A 1000 W servo motor drives a robot's shoulder reducer directly, and this piece joins the two, in line and tight against the reducer's grease, at up to 9.5 N m. The motor has an 80 mm square frame, a Ø70 × 3 pilot, four M6 screws on Ø90 in its corners and a Ø19 shaft 35 mm long; the reducer's rear face is Ø115, with a Ø80 bore 6.5 mm deep and four M5 threads on Ø99, and the shaft's end must seat 25 mm inside that face. It is enclosed in the arm, and 400 are needed a year.

The shaft fixes the thickness: 35 mm long and seated 25 mm deep, it leaves 10 mm between motor and reducer. That also gives the motor's M6 screws up to 1.7 diameters of thread in 6061.

Motor and reducer must be in line, so spigot and motor pilot are turned in one chucking: Ø79.96 × 6 outside and Ø70.04 inside, each with 0.04 mm of play. A groove in the spigot, 2 mm wide and 1.15 mm deep, takes a 1.5 mm O-ring, squeezed by about a quarter, which keeps the grease in at the reducer's joint. At the motor's joint, grease would creep through the play round the pilot and out between bare faces. So a thin, unbroken bead of liquid gasket goes round the bore before the motor is screwed on, on the land that is 4.5 mm wide between the bore's edge and the motor's flats. Both faces are wiped free of grease first, and the screws are drawn while the bead is wet, so that it spreads to a film and the motor sits square. It must be renewed whenever the motor comes off.

The M6 threads lie on the diagonals, under the motor's corners. The M5 holes lie between them, opposite the flats, where the heads clear the 80 mm frame by 5 mm and a key reaches them. The rim is Ø114, just inside the reducer's.

The model, in CadQuery:

```python
"""J2 adapter."""

import cadquery as cq

LEAD = 0.5  # lead-in of seats and spigots
PLAY = 0.04
R2 = (99, 4, 5)  # rear ring: bolt circle, count, thread
M1000 = (70, 90, 6)  # pilot, bolt circle, screw
A2 = (114, 10, 80, 6)  # diameter, thickness, spigot diameter, spigot length
ORING_GROOVE = (2, 1.15)
CLEARANCE = {3: 3.4, 4: 4.5, 5: 5.5, 6: 6.6}


def adapter_outside(adapter):
    """Rim, and spigot with its groove."""
    d, t, spigot_d, spigot_l = adapter
    spigot, (wide, deep) = spigot_d - PLAY, ORING_GROOVE
    groove = (spigot_l - wide) / 2
    return [(d - 1, -t), (d, LEAD - t), (d, 0), (spigot, 0), (spigot, groove), (spigot_d - 2 * deep, groove),
            (spigot_d - 2 * deep, groove + wide), (spigot, groove + wide), (spigot, spigot_l - LEAD), (spigot - 1, spigot_l)]


def adapter_profile(adapter, pilot):
    d, t, spigot_d, spigot_l = adapter
    bore = pilot + PLAY
    return [(bore + 1, -t), *adapter_outside(adapter), (bore, spigot_l), (bore, LEAD - t)]


pilot, motor_pcd, screw = M1000
pcd, count, thread = R2
profile = adapter_profile(A2, pilot)  # the motor's face is sealed with liquid gasket, round the bore

piece = (
    cq.Workplane("XZ")
    .polyline([(d / 2, z) for d, z in profile])
    .close()
    .revolve(360, (0, 0, 0), (0, 1, 0))
)

# reducer screws
piece = (
    piece.faces("<Z")
    .workplane(origin=(0, 0, 0))
    .polarArray(pcd / 2, 0, 360, count)
    .hole(CLEARANCE[thread])
)

# motor screws
piece = (
    piece.faces("<Z")
    .workplane(origin=(0, 0, 0))
    .polarArray(motor_pcd / 2, 45, 360, 4)
    .hole(screw - 1 + 1)
)

result = piece
```
